The side doors of an outdoor cabinet are large trays of 2 mm aluminium. Each needs two level stiffeners on its inner face, and one of the two also holds the rope that stops the open door.

- y is measured from the cabinet's front. Locks and seal leave room from y = 210 to 1,090 mm.
- Up to 30 mm of depth is free behind the sheet.
- The rope's eye is held by an M5 screw at y = 880, from the inside. The back of the stiffener can't be reached.
- In a 12 m/s wind the rope pulls with about 300 N, mostly along the door.
- The stiffeners are welded on, and painted with the door.
- Right and left doors should use the same part.

With two doors to a cabinet and 100 cabinets a year, 400 are needed.

A closed section gives a thin door the most stiffness for its weight, and it can be bought as stock. I saw the rib from 18 × 18 × 1.5 square tube in 6063-T6, which welds to the door's sheet.

It is 760 mm long, from y = 280 to 1,040. That stiffens the middle of the panel and stays 50 mm or more inside the length that locks and seal leave. Its 18 mm depth fits easily in the free 30 mm.

The rope's screw needs a thread in a wall only 1.5 mm thick, closed behind. So a 7 mm hole, 600 mm from the front end, takes an M5 blind rivet nut. A small countersink lets its head sit flush.

Only one rib of each door needs that hole, but all have it. The hole is at mid-width, so the same rib, rolled half a turn about its length, serves the other door, and the shop drills in a single jig.

The model, in FreeCAD:

```python
"""Door rib. z runs along it from its front end, which lies 280 mm behind the cabinet's front (y = 280); x points into the cabinet."""

import FreeCAD as App
import Part
from FreeCAD import Vector

RIB = 18
RIB_WALL = 1.5
DOOR_RIB_Y = (280, 1040)
DOOR_STAY_Y = 880
WALL = 2
RIVET_NUT = {4: (6, 4.7, 5.5, 10), 5: (7, 5.6, 6.4, 11.9), 6: (9, 7.2, 7.4, 13.9)}  # hole, neck's bore, where the thread begins and ends
LEAD_IN = 0.5
X = Vector(1, 0, 0)


def span(pair):
    return pair[1] - pair[0]


def bore(d, depth, places):
    """Flat-bottomed or through holes, into the faces at places."""
    return [Part.makeCylinder(d / 2, depth, point - out * depth, out) for point, out in places]


def seat(d, depth, places, lead=LEAD_IN):
    """Bores that something is fitted into, with a lead-in."""
    cones = [Part.makeCone(d / 2, d / 2 + lead, lead, point - out * lead, out) for point, out in places]
    return bore(d, depth, places) + cones


def nut_holes(d, places):
    """Holes in a tube's wall for rivet nuts, whose small heads are sunk flush."""
    return seat(RIVET_NUT[d][0], WALL, places)


def tube(w, h, wall, length):
    """Box section along z from 0, w along x."""
    outer = Part.makeBox(w, h, length, Vector(-w / 2, -h / 2, 0))
    corners = [e for e in outer.Edges if abs(e.CenterOfMass.z - length / 2) < 0.001]
    outer = outer.makeFillet(wall, corners)
    inner = Part.makeBox(w - 2 * wall, h - 2 * wall, length + 2 * w, Vector(wall - w / 2, wall - h / 2, -w))
    return outer.cut(inner)


def rib(length):
    return tube(RIB, RIB, RIB_WALL, length)


part = rib(span(DOOR_RIB_Y))
for hole in nut_holes(5, [(Vector(RIB / 2, 0, DOOR_STAY_Y - DOOR_RIB_Y[0]), X)]):
    part = part.cut(hole)

result = part.removeSplitter()
Part.show(result)
```
